- The child switches a toy robot on and off with this button, below its chest.
- Datum: the inner ledge of the front shell round the button's hole; forward is out of the toy.
- Hole: round-ended, 10.4 x 7.9 mm, running 3.5 mm forward from the ledge to the face of its bezel.
- Behind the ledge is a pocket of at least 12.8 x 10.3 mm.
- A tactile switch on a board faces the hole's centre. Its plunger's tip is 3.4 mm behind the ledge, 3.4 mm across, and moves 0.3 mm.
- The button must not fall out forward or hold the switch down at rest.
- Load: a thumb, taken as 20 N.
- Quantity: 100,000 a year.

Shell and switch trap the button, so it needs no fastening. Its 10 x 7.5 mm body slides in the hole with 0.2 mm all round, and a flange 1.1 mm wider on each side, 1.2 mm thick, catches behind the ledge.

The face stands 2.5 mm out of the bezel. After the full travel of 0.55 mm it is still proud, so a thumb always reaches the switch's end. A central post of 2.4 mm stops 0.25 mm short of the plunger, which keeps the switch free at rest. Under 20 N it carries 20 / 4.5 = 4.4 MPa.

Injection-moulded black ABS suits this. The body is hollow round the post, with a 1.4 mm front, to keep the wall even. The post as drawn is too thick for that front: its root of 2.6 mm will leave a sink mark in the middle of the face. Before the mould is made, the post must become a cross of two ribs, 2.4 mm wide, 0.6 mm thick at the tip and 0.8 mm at the root. Its tip then carries 20 / 2.5 = 8 MPa, which ABS bears easily. The mould parts at the flange.

The part in CadQuery (millimetres):

```python
"""Power button. The shell's ledge is at y = -20.5, the hole's centre at x = 0, z = 194.5; forward is -y."""

import cadquery as cq

RIB = 1.4
CORE_DRAFT = 0.7
BUTTON, BUTTON_SIZE, BUTTON_Y = (0, 194.5), (10, 7.5), -26.5
BUTTON_SEAT = -20.5
BOARD_T = 1.6
BOARD_Y = -11.2
PLUNGER_H = 4.3
BUTTON_PLAY = 0.25


def button_plane(y):
    """A workplane on the button's axis at y, facing forward."""
    return cq.Workplane("XZ", origin=(BUTTON[0], y, BUTTON[1]))


def button_outline(y, more):
    w, h = BUTTON_SIZE
    return button_plane(y).slot2D(w + 2 * more, h + 2 * more)


flange = button_outline(BUTTON_SEAT, 1.1).extrude(-1.2)

hollow_start = BUTTON_SEAT + 1.2
hollow_end = BUTTON_Y + RIB
hollow = button_outline(hollow_start, -1.3).extrude(hollow_start - hollow_end, taper=CORE_DRAFT)

plunger_start = BOARD_Y - BOARD_T - PLUNGER_H - BUTTON_PLAY
plunger = button_plane(plunger_start).circle(2.4 / 2).extrude(plunger_start - hollow_end, taper=-CORE_DRAFT)

result = (
    button_outline(BUTTON_SEAT, 0)
    .extrude(BUTTON_SEAT - BUTTON_Y, taper=CORE_DRAFT)
    .faces("<Y")
    .edges()
    .chamfer(0.7)
    .union(flange)
    .cut(hollow)
    .union(plunger)
)
```
